Four of these hold the robot's upper deck above its base plate; we need 4,000 a year. The plate's top and the deck's underside are 210 mm apart. Both sheets are 4 mm thick and have a 5.5 mm hole on the part's axis, and fasteners come from outside the sheets. On the outer side the drum's wall leaves 7.5 mm from that axis. One of the four also has a second job: a 10 mm disc magnet in the side door must hold to its flank, 13 mm above the base plate. When the loaded robot is picked up by its grips, one part may see 200 N of pull. A push on the mast adds about 15 N sideways. Some damp reaches this space from the mop.

The load is small, so length and the magnet decide. Aluminium would be lighter, but the door's magnet needs steel. All four are the same free-cutting steel bar, which taps cleanly, and zinc plating deals with the damp.

The bar is 12 mm in diameter. It stays inside the 7.5 mm limit with 1.5 mm to spare and leaves 3.5 mm of wall round an M5 thread. At the thread the section is π/4 × (12² − 5²) = 93 mm², so 200 N gives about 2 MPa. The 15 N push bends it between its fixed ends, with 15 × 105 / 165 = 10 MPa.

It is sawn and finished to 210 mm, because this length sets the deck's height. Each end has a 0.4 mm chamfer and an M5 thread 12 mm deep. An M5 × 12 screw through the 4 mm sheet uses 8 mm of that and cannot bottom. Both ends are alike, so it cannot be fitted upside down.

CAD program (FreeCAD, mm):

```python
"""Upright."""

import FreeCAD as App
import Part
from FreeCAD import Vector

PLATE_Z = 80
PLATE_T = 4
DECK_Z = 294
UPRIGHT_D = 12


def turned(profile):
    """A profile of (r, z) revolved about z."""
    points = [Vector(r, 0, z) for r, z in profile]
    face = Part.Face(Part.makePolygon(points + points[:1]))
    return face.revolve(Vector(0, 0, 0), Vector(0, 0, 1), 360)


PITCH = {3: 0.5, 4: 0.7, 5: 0.8, 6: 1.0}
PLATE_TOP = PLATE_Z + PLATE_T


def pillar(d, length, thread, depth):
    """A round bar, chamfered and tapped at both ends."""
    bar = turned([(0, 0), (d / 2 - 0.4, 0), (d / 2, 0.4), (d / 2, length - 0.4), (d / 2 - 0.4, length), (0, length)])
    bar = bar.cut(tapped(thread, depth, Vector(0, 0, 0), Vector(0, 0, 1)))
    return bar.cut(tapped(thread, depth, Vector(0, 0, length), Vector(0, 0, -1)))


def tapped(d, depth, at, way):
    """A blind tapped hole, with the tap drill's extra depth and point."""
    core, deep = (d - PITCH[d]) / 2, depth + 3 * PITCH[d]
    hole = turned([(0, 0), (d / 2, 0), (d / 2, depth), (core, depth), (core, deep), (0, deep + core * 0.6)])
    hole.Placement = App.Placement(at, App.Rotation(Vector(0, 0, 1), way))
    return hole


def make_upright():
    return pillar(UPRIGHT_D, DECK_Z - PLATE_TOP, 5, 12)


result = make_upright()
Part.show(result)
```
